Among the dummies on a satellite model's top shelf is an earth sensor, a pale box with two viewing windows. It does nothing but look right and survive being touched.

Datum: on the shelf's surface, at the middle of the box's front; x along the shelf's edge, y inward, z up.
- The windows look outward, toward −y.
- Two 3.5 mm screws come up through the shelf at (±32, 30) and stand 11 mm above it.
- Room between the neighbouring mast and drum: x = ±65, y from −10 to 90.
- A visitor may push the top with 100 N from any side.
- It should add little weight to a deck that is lifted by hand.
- Two a year, for indoor use, painted light grey.

At two a year a mould is out of the question, and a hollow box with a sloping back and raised windows is slow to build from sheet. I print it in PA12 and paint it.

It is 104 mm long, 63 mm high, and 79 mm deep at the foot, tapering to 56 at the top. The walls are 2 to 2.5 mm and the underside is open, which keeps it light and lets the loose powder fall out. Two windows of 38 by 20 mm stand 6 mm proud of the front.

Two 10 mm posts run from the shelf up to the roof, so the screws clamp solid material and the roof is propped. Their 2.8 mm pilots are 15 mm deep for 11 mm of screw. A forward push at the top pivots the box on its front edge and pulls each screw with 100 × 63 / 30 / 2 = 105 N.

The model, in CadQuery:

```python
"""Earth sensor."""

import cadquery as cq

TAPPING = {3.5: (2.8, 4, 6.6, 2.9), 4.8: (3.9, 5.5, 9.1, 4)}  # pilot, clearance hole, head, its height
TAPPING_PILOT = TAPPING[3.5][0]
PILOT_DEPTH = 15
EARTH_L = 104
EARTH_BASE = 79
EARTH_TOP = 56
EARTH_H = 63
EARTH_WALL = 2.5
EARTH_EYE, EARTH_EYE_AT, EARTH_SCREWS = (38, 6, 20), (23, 42), [(-32, 30), (32, 30)]
SIGNS = (-1, 1)


wall = EARTH_WALL
body = (
    cq.Workplane("YZ")
    .polyline([(0, 0), (EARTH_BASE, 0), (EARTH_TOP, EARTH_H), (0, EARTH_H)])
    .close()
    .extrude(EARTH_L / 2, both=True)
)
cavity = (
    cq.Workplane("YZ")
    .polyline([(wall, 0), (EARTH_BASE - wall, 0), (EARTH_TOP - wall / 2, EARTH_H - wall), (wall, EARTH_H - wall)])
    .close()
    .extrude(EARTH_L / 2 - wall, both=True)
)
eyes = (
    cq.Workplane("XZ")
    .pushPoints([(s * EARTH_EYE_AT[0], EARTH_EYE_AT[1]) for s in SIGNS])
    .rect(EARTH_EYE[0], EARTH_EYE[2])
    .extrude(EARTH_EYE[1])
)
posts = cq.Workplane("XY").pushPoints(EARTH_SCREWS).circle(5).extrude(EARTH_H - wall)
pilots = cq.Workplane("XY").pushPoints(EARTH_SCREWS).circle(TAPPING_PILOT / 2).extrude(PILOT_DEPTH)

result = body.cut(cavity).union(eyes).union(posts).cut(pilots)
```
